At each front corner of a mower's sensor frame three level aluminium rails meet above an upright post, and one piece under the rails has to tie all four together. From the frame's centre line and the front rail's axis, with y to the rear, the post's screw lies at (256, 0) and passes down through the front rail into the post; the side rail is held at (285, 50) and a slanting rail at (231, -54), each by an M8 screw from above. The frame weighs about 25 kg, jolts reach 3 g, and 200 are needed a year for the left and right corners.

A quarter of the frame at 3 g is only 184 N, so the screws decide this plate. It is 8 mm thick, which gives an M8 thread a full diameter of engagement. The two outer holes are tapped right through, so nobody has to hold a nut under the rails. The middle one is a 9 mm clearance hole, because that screw finds its thread in the post.

The outline is a band of 13 mm radius round the two tapped holes and a third point at (285, -8). That point fills the corner below the joint between front and side rail, so both rest on the same plate.

Nothing on it has a top or a bottom. Turned over, it fits the other side, and one laser-cut part in S235 serves both corners. Zinc plating protects it and its threads.

The part in FreeCAD (millimetres):

```python
"""Corner plate."""

import math
import FreeCAD as App
import Part
from FreeCAD import Vector

CLEAR = {3: 3.4, 4: 4.5, 5: 5.5, 6: 6.6, 8: 9, 10: 11, 12: 13.5, 16: 17.5}
BAR = 30
RAIL_X = 285
POST_X = 256
PROW_ANGLE = 49
PROW_X = 276
PROW_SCREW = 60
CORNER_SCREW = 50
GUSSET_T = 8


def polar(r, degrees):
    return r * math.cos(math.radians(degrees)), r * math.sin(math.radians(degrees))


def bearing_of(a, b):
    return math.degrees(math.atan2(b[1] - a[1], b[0] - a[0]))


def around(points, r):
    """The outline of a band laid anticlockwise round circles of radius r at the points."""
    normals = [bearing_of(a, b) - 90 for a, b in zip(points, points[1:] + points[:1])]
    touch = lambda c, angle: Vector(c[0], c[1], 0) + Vector(*polar(r, angle), 0)
    edges = []
    for k, c in enumerate(points):
        start, end = normals[k - 1], normals[k]
        turn = (end - start) % 360
        edges.append(Part.Arc(touch(c, start), touch(c, start + turn / 2), touch(c, end)).toShape())
        edges.append(Part.LineSegment(touch(c, end), touch(points[(k + 1) % len(points)], end)).toShape())
    return Part.Face(Part.Wire(edges))


def holes(points, d):
    return [Part.makeCylinder(d / 2, GUSSET_T + 2, Vector(x, y, -1)) for x, y in points]


PROW_SIN, PROW_COS = polar(1, 90 - PROW_ANGLE)
PROW_L = (PROW_X - BAR / 2) / PROW_SIN
PROW_HOLES = [(PROW_X - a * PROW_SIN, -BAR / 2 - a * PROW_COS) for a in (PROW_SCREW, PROW_L - PROW_SCREW)]  # from the frame's centre line and the front rail's axis
CORNER_SCREWS = [(RAIL_X, CORNER_SCREW), PROW_HOLES[0]]
corners = [*CORNER_SCREWS, (RAIL_X, -8)]
tapped = CORNER_SCREWS
passing = [(POST_X, 0)]

part = around(corners, 13).extrude(Vector(0, 0, GUSSET_T))
for hole in holes(tapped, 8) + holes(passing, CLEAR[8]):
    part = part.cut(hole)

result = part
Part.show(result)
```
